- Joins a silencer to a valve manifold's exhaust port. Two silencers share the air of seven tubes of 6.5 mm bore, 232 mm² in all.
- Port: Rp3/4, threaded 16.5 deep. The joint must be airtight and is made with a spanner.
- Room: a supply fitting, 26 across, has its axis 34 below the port's and reaches 17 out from the port's face. Above the axis 36 is free.
- Porous element: 31 x 38, 66.7 long. Slotted sleeve round it: 41 outside, 66 long. Both stand on one plane of this part.
- A cap lies on the element's far end. An M6 screw on the axis holds it, and ends 0.9 below that plane. A spacer, 10 across and 55.7 long, stands between this part and the cap.
- The element is changed with this part left in the port.
- Worst load: a blocked element at 7 bar, 755 mm² x 0.7 MPa = 0.53 kN on the screw.
- Yearly number: 20,000.

The centre screw needs a thread in the middle of the air's path. A hub on three ribs gives it one, and die casting in zinc makes hub, ribs, hexagon and rim in one shot. Only the threads and the stem are machined.

The air is tightest where it passes the hub: a 19.5 mm bore less a 12.5 mm hub and three 3 mm ribs leaves 299 - 123 - 32 = 144 mm². Two silencers have 288, more than the tubes' 232.

The stem has an R3/4 taper thread, and pipe sealant on it makes the joint airtight. It is hand-tight at 9.5 mm, and 1.5 turns of 1.814 bring it to 12.2, within the port's 16.5. The hexagon is 36 across flats.

The rim is 46 across and starts 21 out from the port. Beside the fitting it would strike, as 23 + 13 is more than 34. Its socket, 3 deep, centres the sleeve, and a ledge inside carries the element.

The hub's top is 11 above the ledge, so the spacer takes the screw's force and the element is not crushed. About 12 mm of M6 thread is engaged.

CAD program (build123d, mm):

```python
"""Silencer base."""

from math import cos, radians, sin, tan
from build123d import *

RP34 = (26.44, 1.814, 16.5, 24)
STEM_IN, HEX_Z, HEX_AF, RIM_Z, RIM_D, SLEEVE_Z = 12.2, 9, 36, (21, 28), 46, 25
GAUGE_L, USEFUL_L, TAPER = 9.5, 14.5, 1 / 16    # ISO 7-1 R3/4: hand-tight at the gauge length, then 1.5 turns of a spanner
HUB_Z, HUB_TOP, HUB_THREAD = 12.5, 36, 13
SLEEVE_D = 41
Z = Vector(0, 0, 1)
ADD = Mode.ADD
CUT = Mode.SUBTRACT


def corners(points, r=0):
    """Corners (u, v, radius) of an outline."""
    if len(points) == 2:
        (a, b), (c, d) = points
        points = [(a, b), (c, b), (c, d), (a, d)]
    return [(*p, r)[:3] for p in points]


def prism(plane, points, depth, angle=0, r=0, mode=CUT):
    """An outline drawn out along the plane's normal, narrowing by the draft angle."""
    points = corners(points, r)
    with BuildSketch() as outline:
        Polygon(*[p[:2] for p in points], align=None)
        for u, v, radius in points:
            if radius:
                fillet(outline.vertices().sort_by_distance((u, v, 0))[0], radius)
    way = plane.z_dir * (1 if depth > 0 else -1)
    solid = Solid.extrude((plane * outline.sketch).face(), way * abs(depth))
    if angle:
        solid = solid.draft([f for f in solid.faces() if abs(f.normal_at().dot(way)) < 0.5], Plane(plane.origin, z_dir=way), angle)
    add(solid, mode=mode)


def turned(profile, at=(0, 0, 0), way=Z, mode=ADD):
    """A profile of (diameter, height) revolved about an axis."""
    face = Face(Wire.make_polygon([(d / 2, 0, h) for d, h in profile]))
    add(Plane(at, z_dir=way) * Solid.revolve(face, 360, Axis.Z), mode=mode)


def pin(at, way, d, length, angle=0, mode=CUT):
    """A round hole or boss, narrowing by the draft angle."""
    turned([(0, 0), (d, 0), (d - 2 * length * tan(radians(angle)), length), (0, length)], at, way, mode)


def silencer_casting(stem=RP34[0] + 1.6):
    with BuildPart() as p:
        pin((0, 0, HEX_Z), -Z, stem, HEX_Z + STEM_IN, 1, ADD)
        corner = HEX_AF / 2 / cos(radians(30))
        prism(Plane.XY.offset(RIM_Z[0]), [(corner * sin(radians(60 * k)), corner * cos(radians(60 * k))) for k in range(6)], HEX_Z - RIM_Z[0], 1, 2, ADD)
        turned([(HEX_AF - 2, HEX_Z), (RIM_D, HEX_Z), (RIM_D, HEX_Z + 3.5)], mode=CUT)
        seat = SLEEVE_D + 0.3
        turned([(0, RIM_Z[0]), (RIM_D, RIM_Z[0]), (RIM_D, RIM_Z[0] + 2.5), (RIM_D - 0.2, RIM_Z[1] - 1.5), (RIM_D - 1.8, RIM_Z[1] - 1.3), (RIM_D - 2, RIM_Z[1]),
                (seat + 0.2, RIM_Z[1]), (seat, SLEEVE_Z), (0, SLEEVE_Z)])
        turned([(0, -STEM_IN), (20.5, -STEM_IN), (19.5, HUB_Z), (29, HUB_Z), (30, SLEEVE_Z), (0, SLEEVE_Z)], mode=CUT)
        pin((0, 0, HUB_Z), Z, 12.5, HUB_TOP - HUB_Z, 1.2, ADD)                       # hub and ribs
        for k in range(3):
            prism(Plane.XY.offset(HUB_Z).rotated((0, 0, 120 * k)), [(0, -1.5), (15.5, 1.5)], SLEEVE_Z - HUB_Z, 1.5, mode=ADD)
        pin((0, 0, HUB_Z), Z, 7.6, HUB_TOP - HUB_THREAD - HUB_Z, 2)
        pin((0, 0, HUB_TOP), -Z, 4.7, HUB_THREAD, 1.7)
    return p.part


def stem_d(length):
    """The taper thread's diameter, so far from its tip."""
    return RP34[0] + (length - GAUGE_L) * TAPER


STEM_L = STEM_IN + HEX_Z
STEM = [(stem_d(0) - 2.4, 0), (stem_d(1.2), 1.2), (stem_d(USEFUL_L), USEFUL_L), (stem_d(USEFUL_L), STEM_L - 1.5), (stem_d(USEFUL_L) + 2, STEM_L - 0.5)]

with BuildPart() as p:
    add(silencer_casting())
    turned([*[(d, length - STEM_IN) for d, length in STEM], (STEM[-1][0], -STEM_IN)], mode=CUT)
    pin((0, 0, HUB_TOP), -Z, 6, HUB_THREAD)

result = p.part
```
